- Houses the backup battery and diode board that keep a robot's position encoders alive when the cabinet is off.
- Stands outside the machine's covers, on a flat cast-iron roof in a workshop with coolant mist. Datum: the middle of its footprint, on that roof.
- Roof: M5 threads at (±16, 8) and an 18 mm cable hole at (0, 8). The cable passes a grommet for a 12 mm hole.
- Board: 42 × 60, centred at (0, −36), on four 10 mm standoffs with M3 × 6 studs, 33 × 51 apart.
- Battery: 32 × 30 × 54 high, centred at (0, 46), with two M3 ears 42 apart along y. Its leads leave at the top.
- A turning part passes 36 mm from the middle in −x; the roof ends 31 mm away in +x.
- The battery must be changeable from above. 300 a year.

A deep box with thick places for threads suits a sand casting, and aluminium needs little protection beyond paint. Bent sheet would need welded corners and inserts.

It is 58 × 170 mm, which stays 7 mm clear of the turning part. The height of 82 leaves 20 mm above the battery for its leads. The walls are 4 mm. The floor is 8, so that the standoffs' 6 mm studs and the battery's screws find thread in it without bosses.

The lid's four M4 screws go into corner columns, 44 × 156 apart, which clear both board and battery. The sides have 1.2° of draft and narrow toward the floor. Only the rim and the underside are milled, since those two faces have to close against lid and roof. Dry, they would still let coolant mist creep in, the more so as the lid's screws are up to 156 mm apart. Both joints therefore need a bead of liquid sealant, and the lid a new one at each change of battery.

The part in FreeCAD (millimetres):

```python
"""Battery box."""

import math
import FreeCAD as App
import Part
from FreeCAD import Vector

DRAFT = 1.2
PITCH = {3: 0.5, 4: 0.7, 5: 0.8, 6: 1, 8: 1.25, 10: 1.5, 12: 1.75, 14: 2}
CLEAR = {3: 3.4, 4: 4.5, 5: 5.5, 6: 6.6, 8: 9, 10: 11, 12: 13, 14: 15.5, 16: 18}
GROMMET = (8, 12, 15)
BOX_SIZE = (58, 170)
BOX_HEIGHT = 82
BOX_WALL = 4
BOX_FLOOR = 8
BOX_SCREWS, BOX_CABLE_WAY, BOX_LID_HOLES = [(-16, 8), (16, 8)], (0, 8), (44, 156)
BOARD_AT = (0, -36)
BOARD_HOLES = (33, 51)
BATTERY_AT = (0, 46)
BATTERY_EARS = 42
Z = Vector(0, 0, 1)


def grid(size, about=(0, 0)):
    return [(about[0] + i * size[0] / 2, about[1] + j * size[1] / 2) for i, j in ((-1, -1), (1, -1), (1, 1), (-1, 1))]


def rod(d, start, end, at, draft=0.0):
    """Round bosses or holes along Z; with draft they narrow toward their end."""
    length, way = abs(end - start), Vector(0, 0, end - start)
    if draft:
        end_r = d / 2 - length * math.tan(math.radians(draft))
        return [Part.makeCone(d / 2, end_r, length, Vector(x, y, start), way) for x, y in at]
    return [Part.makeCylinder(d / 2, length, Vector(x, y, start), way) for x, y in at]


def rounded(size, r, level):
    x, y = size[0] / 2 - r, size[1] / 2 - r
    corners = [(x, y, 0), (-x, y, 90), (-x, -y, 180), (x, -y, 270)]
    arcs = [Part.makeCircle(r, Vector(cx, cy, level), Z, a, a + 90) for cx, cy, a in corners]
    edges = []
    for arc, following in zip(arcs, arcs[1:] + arcs[:1]):
        edges.append(arc)
        edges.append(Part.makeLine(arc.valueAt(arc.LastParameter), following.valueAt(following.FirstParameter)))
    return Part.Wire(edges)


def drafted_block(size, r, top, floor):
    """A rounded block, full size at the top and narrowing toward the floor."""
    inset = (top - floor) * math.tan(math.radians(DRAFT))
    low = rounded([side - 2 * inset for side in size], r - inset, floor)
    return Part.makeLoft([low, rounded(size, r, top)], True, True)


def tap_drill(d):
    return round(d - PITCH[d] + 0.01, 1)


BATTERY_SCREWS = [(BATTERY_AT[0], BATTERY_AT[1] + side * BATTERY_EARS / 2) for side in (1, -1)]


def box_skin():
    return drafted_block(BOX_SIZE, 6, BOX_HEIGHT, 0)


def box_room():
    room = drafted_block([side - 2 * BOX_WALL for side in BOX_SIZE], 4, BOX_HEIGHT + 3, BOX_FLOOR)
    room = room.makeFillet(2, [e for e in room.Edges if e.CenterOfMass.z < BOX_FLOOR + 0.01])
    return room.cut(rod(16, 0, BOX_HEIGHT + 3, grid(BOX_LID_HOLES), DRAFT))


box = box_skin().cut(box_room())

# lid screws
lid_tap_end = BOX_HEIGHT - 10
box = box.cut(rod(4, BOX_HEIGHT, lid_tap_end, grid(BOX_LID_HOLES)))
box = box.cut(rod(tap_drill(4), lid_tap_end, lid_tap_end - 2 * PITCH[4], grid(BOX_LID_HOLES)))

# box screws
box = box.cut(rod(CLEAR[5], 0, BOX_FLOOR, BOX_SCREWS))

# lead way
box = box.cut(rod(GROMMET[1], 0, BOX_FLOOR, [BOX_CABLE_WAY]))

# standoffs and battery
box = box.cut(rod(3, 0, BOX_FLOOR, grid(BOARD_HOLES, BOARD_AT) + BATTERY_SCREWS))

result = box
Part.show(result)
```
